- Holds a patient's chair at any of 51 places along a rail, 10 mm apart. A foot pedal carries the strip, lowers it 10 mm to free the chair, and springs lift it again.
- Datum: the left end and top edge of the pedal's upright wall, which is 572 mm long.
- The strip stands against the wall's rear face. Two pedal arms, 38 mm wide, meet the strip's rear at 76 and 501 mm, from 11 to 26 mm below the top.
- The chair's catch has three teeth, 4.8 mm wide at 10 mm pitch and 5 mm thick, in the 5 mm behind the wall. They taper to 0.8 mm over their last 2 mm, and their tips reach 8 mm below the top. The middle tooth travels from 31 to 531 mm.
- Load: 3.5 kN along the rail, either way.
- The strip may meet the teeth off pitch. 150 a year.

Fifty-one places for a three-toothed catch need 53 notches, one more at each end. They are 5.2 mm wide for the 4.8 mm teeth, which leaves 0.4 mm of play, and 9 mm deep, 1 mm more than the teeth reach.

Between notches stand teeth 4.8 mm wide. Contact centres about 5 mm above their roots. If one tooth took all 3.5 kN, it would bend with 17.5 N·m on a section modulus of 5 × 4.8² / 6 = 19.2 mm³: 910 MPa. That rules out mild steel. Wear plate of 450 HB yields at about 1,200 MPa, and the laser cuts every notch in one pass with no hardening afterwards.

Each notch flares by 2 mm a side at its mouth, so the teeth end in 0.8 mm points and mostly slide into place. Over 1.6 mm of every 10 mm, point can still land on point. The strip then stays 8 mm down and the chair is not locked, so whoever lets go of the pedal must push the chair along the rail until the strip comes up.

The strip is 5 mm thick, 564 mm long and 30 mm high. The notches end 2 mm above the pedal arms, which are welded to the solid part below. A fillet along an arm's top would run into the notches, so that edge of the arm must be bevelled and its weld kept flush. The heat still softens the teeth above, perhaps to 600 MPa. One of them alone would bend under 3.5 kN, but only until its neighbours bear: shared by the catch's three teeth, the load makes about 300 MPa.

CAD program (FreeCAD, mm):

```python
"""Lock strip. The left end of the pedal's wall is at x = 634 and its top edge at y = 80; z = 0 is the strip's rear face, which meets the pedal arms."""

import FreeCAD as App
import Part
from FreeCAD import Vector

KICK_X0 = 634
KICK_X1 = 1206
KICK_TOP = 80
STRIP_T, STRIP_Z, STRIP_TOP, NOTCH_PITCH, NOTCH_W, NOTCH_DEPTH, TOOTH_LEAD = 5, 50, KICK_TOP, 10, 5.2, 9, 2
CHAIR_X = 745
CATCH_X = 140
TRAVEL = (-220, 280)


def flared_notch(x, depth):
    """Cut down from the strip's top; its flare points the teeth beside it, so that they find each other."""
    half = NOTCH_W / 2
    side = [(half + TOOTH_LEAD, 0), (half, -TOOTH_LEAD), (half, -depth)]
    return [Vector(x + dx, STRIP_TOP + dy, 0) for dx, dy in side + [(-dx, dy) for dx, dy in side[::-1]]]


first = CHAIR_X + CATCH_X + TRAVEL[0] - NOTCH_PITCH
points = [
    Vector(KICK_X0 + 4, STRIP_TOP, 0),
    Vector(KICK_X0 + 4, STRIP_Z, 0),
    Vector(KICK_X1 - 4, STRIP_Z, 0),
    Vector(KICK_X1 - 4, STRIP_TOP, 0),
]
for i in reversed(range((TRAVEL[1] - TRAVEL[0]) // NOTCH_PITCH + 3)):
    points += flared_notch(first + NOTCH_PITCH * i, NOTCH_DEPTH)

strip = Part.Face(Part.makePolygon(points + points[:1])).extrude(Vector(0, 0, STRIP_T))

result = strip
Part.show(result)
```
